A tall cabinet door is locked at top and bottom by sliding rods. We need the piece on the frame that each rod enters. Measure forward from the frame's front face, and along the rod from the lock's spindle.

The rod is 10 mm wide and 6 thick, and lies 8.75 to 14.75 forward. Its tip stands at 894 when withdrawn and at about 912.7 when locked. A bevel on the tip's forward side, which leaves it 1 thick at the end and the full 6 from 9.4 back, draws the door in against its foam. Foam pushes the door, and the rod with it, away from the frame; someone may also shove the door toward the frame as it locks. Door and frame are welded, so the rod may be 3 off to either side.

The frame has two 6 mm holes at 913, 7.5 each side of the rod's centre, reached by a key from behind only. The door's sheet is 23.5 forward. Allow for 200 N pulling the door open, all on one keeper. Indoors, two per door, 1,200 a year.

The keeper is an angle of 2 mm S355, 30 wide, laser-cut with one bend, tumbled and powder-coated. Its foot lies on the frame, with two 6.4 holes for M5 clinch nuts, since the screws come from behind. Its leg stands 21 forward at 899 to 901, so a withdrawn rod clears it by 5 and a locked one passes about 12 beyond.

The slot is 16 wide, which gives the rod its 3 on each side. Its outer edge is 14.85 forward, 0.1 from the rod, and that edge alone holds the door. Toward the frame the slot runs on through the bend and 6 into the foot, so a rod still enters when the door is pushed in hard.

Strength is decided in the foot. The leg pulls 13 from the screw line: 200 × 13 / 11.5 mm³ = about 230 MPa between the holes. That is too much for mild sheet and acceptable for S355.

The part in CadQuery (millimetres):

```python
"""Keeper. Its slot runs on through the bend, so that the rod's tip finds it however hard the door is pushed.

The piece's y runs forward from the frame's front face. Its z = 0 is the leg's face at 899 from the spindle,
and z runs toward the spindle, so the holes at -14 are those at 913. The constants that end in _Y are places
in the cabinet, where forward is negative.
"""

import cadquery as cq

FRAME_T, FRAME_Y = 2, -120  # sheet and depth
T = 1.5
FACE_Y = -145
SEAL_Y = FACE_Y + T
ROD_W = 10
ROD_T = 6
ROD_Y = (SEAL_Y + FRAME_Y) / 2
KEEPER_HOLES = [(-7.5, -14), (7.5, -14)]
KEEPER_PLAY = 3  # on each side of a rod: it takes up the scatter in the widths of the welded door and frame
CLINCH = {3: (4.2, 6.3, 1.5), 5: (6.4, 8.7, 2), 6: (8.7, 11, 4)}  # shank, body, height

width = ROD_W + 2 * KEEPER_PLAY
gap = 3 * ROD_T

# Section of the folded sheet; the inside radius is one thickness
piece = (
    cq.Workplane("YZ")
    .moveTo(0, -22)
    .lineTo(0, -2 * FRAME_T)
    .tangentArcPoint((2 * FRAME_T, 0), relative=False)
    .lineTo(21, 0)
    .lineTo(21, -FRAME_T)
    .lineTo(2 * FRAME_T, -FRAME_T)
    .tangentArcPoint((FRAME_T, -2 * FRAME_T), relative=False)
    .lineTo(FRAME_T, -22)
    .close()
    .extrude(15, both=True)
)

slot = (
    cq.Workplane("XY")
    .box(width, gap, 6 * FRAME_T, centered=(True, False, True))
    .translate((0, FRAME_Y - ROD_Y + ROD_T / 2 + 0.1 - gap, 0))
)
piece = piece.cut(slot)

# for clinch nuts
holes = (
    cq.Workplane("XZ")
    .pushPoints(KEEPER_HOLES)
    .circle(CLINCH[5][0] / 2)
    .extrude(8, both=True)
)
piece = piece.cut(holes)

result = piece
```
